- Trim strip round the nose of a pool robot. A status light behind it must show through; unlit, it should look black.
- Datum: the seam plane, 214 mm above the floor at the drive axle, falling 2.5° to the tail. x runs back from that axle, y from the middle.
- It fills a notch in the shell, flush with the skin. The notch is 25 mm deep below the seam back to x = 69, 12 mm deep from x = 84 to 117, and runs out at x = 126.
- The skin leans inward: nose at x = -41 and half width 149 at 28 below the seam; x = -16 and 135 at 4 above.
- The top cover above has four level-ended bosses, 0.4 mm above the seam, with 2.4 mm pilot holes at (12, ±45) and (60, ±108). Slots 11.6 mm wide in the shell's deck lead to them, and a fifth runs in on the middle line to x = -4.7.
- Chlorinated water, sun, knocks against pool walls.
- 20,000 a year.

The strip must pass light, hide what is behind it and survive bumps, so I mould it in smoked polycarbonate, 2.5 mm thick, in a UV-stabilised grade because of the sun. It follows the shell's skin, sits on the notch's lower edge and leaves 0.15 mm lengthwise at the steps, which is 0.10 to 0.12 mm square across their slopes, narrow enough to read as a line.

Nothing may show on the face, so the fixing moves inward. Four ears, 11 mm wide, run through the deck's slots to the cover's bosses and take 2.9 mm screws from below. The seam slopes by 2.5°, so each hole has a small level seat and the screw head bears evenly.

The fifth slot gives me a place for the gate: an ear in the middle of the nose takes the sprue, and the top cover hides its mark. The parting follows the lower edge. Because the skin leans inward all round, the strip leaves the mould without slides.

The part in CadQuery (millimetres):

```python
"""Band. z = 0 is the floor, and the seam plane lies SEAM_Z above it at the drive axle, x = 0."""

from math import cos, radians, sin, tan
import cadquery as cq

WALL = 2.5  # covers and small mouldings
CLEAR = {2.9: 3.3, 3.9: 4.4, 3: 3.2, 4: 4.3}
SEAM_Z, TILT = 214, 2.5
BAND_H = -25
HULL_RINGS = {-63: (-66, 353, 158, 0.84, 0.84, 110), -28: (-41, 351, 149, 0.64, 0.81, 110), 4: (-16, 349, 135, 0.5, 0.78, 110)}
SEAM_RING = (-19, 349, 137, 0.52, 0.78, 110)
BAND_EDGE = [(-80, BAND_H), (69, BAND_H), (84, -12), (117, -12), (126, 0)]  # x, h along the band's lower edge
BAND_EARS = [(12, -45), (12, 45), (60, -108), (60, 108)]
BAND_GATE, BAND_GAP = (-11, 0), 0.15  # a fifth ear, under the top cover, takes the sprue
EAR_W = 11


def level(h):
    t = radians(TILT)
    return cq.Plane(origin=(0, 0, SEAM_Z + h), xDir=(cos(t), 0, -sin(t)), normal=(sin(t), 0, cos(t)))


def level_z(x, h=0):
    return SEAM_Z + h - x * tan(radians(TILT))


def slab(h0, h1):
    thick = (h1 - h0) * cos(radians(TILT))
    return cq.Workplane(level(h0)).center(150, 0).box(700, 500, thick, centered=(True, True, False))


def ring(sizes, inset=0.0, nose=1.0):
    """A plan outline with four flowing corners."""
    front, rear, half, full_front, full_rear, widest = sizes
    edges = []
    for end, full in ((front + inset * nose, full_front), (rear - inset, full_rear)):
        for y in (half - inset, inset - half):
            points = [(widest, y), (widest + full * (end - widest), y), (end, y), (end, full * y), (end, 0)]
            edges.append(cq.Edge.makeBezier([cq.Vector(px, py, 0) for px, py in points]))
    return cq.Wire.assembleEdges(edges)


def hull(depth=0.0):
    """The shell's flank, or the surface that lies depth under it."""
    rings = [ring(sizes, 1.06 * depth, nose=1.17).moved(level(h).location) for h, sizes in HULL_RINGS.items()]
    return cq.Workplane(obj=cq.Solid.makeLoft(rings))


def post(x, y, z0, z1, d):
    """A round boss or core, d across."""
    return cq.Workplane("XY", origin=(x, y, z0)).circle(d / 2).extrude(z1 - z0)


def band_room(gap=0.0):
    """What the band takes out of the shell's flank."""
    edge = [(x - gap, level_z(x - gap, h)) for x, h in BAND_EDGE]
    (x0, z0), (x1, z1) = edge[-2:]
    outline = [*edge[:-1], (2 * x1 - x0, 2 * z1 - z0), (edge[0][0], level_z(edge[0][0], 12))]
    return cq.Workplane("XZ").polyline(outline).close().extrude(200, both=True)


def band_ear(x, y, z0=195, z1=225):
    """The plan of an ear that reaches in from the band to its screw."""
    long, wide, shift = (60, EAR_W, (-24, 0)) if abs(y) < 100 else (EAR_W, 60, (0, 24 * y / abs(y)))
    return (
        cq.Workplane("XY", origin=(x + shift[0], y + shift[1], z0))
        .box(long, wide, z1 - z0, centered=(True, True, False))
        .edges("|Z")
        .fillet(4)
    )


BAND_TOP = level_z(SEAM_RING[0] - 0.5)


def make_band():
    inside = hull(WALL)
    for x, y in [*BAND_EARS, BAND_GATE]:
        inside = inside.cut(band_ear(x, y).intersect(slab(-WALL, 1)))

    band = hull().intersect(slab(-40, 0)).intersect(band_room(BAND_GAP)).cut(inside)
    band = band.union(post(*BAND_GATE, BAND_TOP - 1.5, BAND_TOP, 6.4))
    for x, y in BAND_EARS:
        band = band.union(post(x, y, level_z(x, -3), level_z(x, 0.4), 7))  # level seats for the screws
    screws = cq.Workplane("XY", origin=(0, 0, 195)).pushPoints(BAND_EARS).circle(CLEAR[2.9] / 2).extrude(25)
    return band.cut(screws)


result = make_band()
```
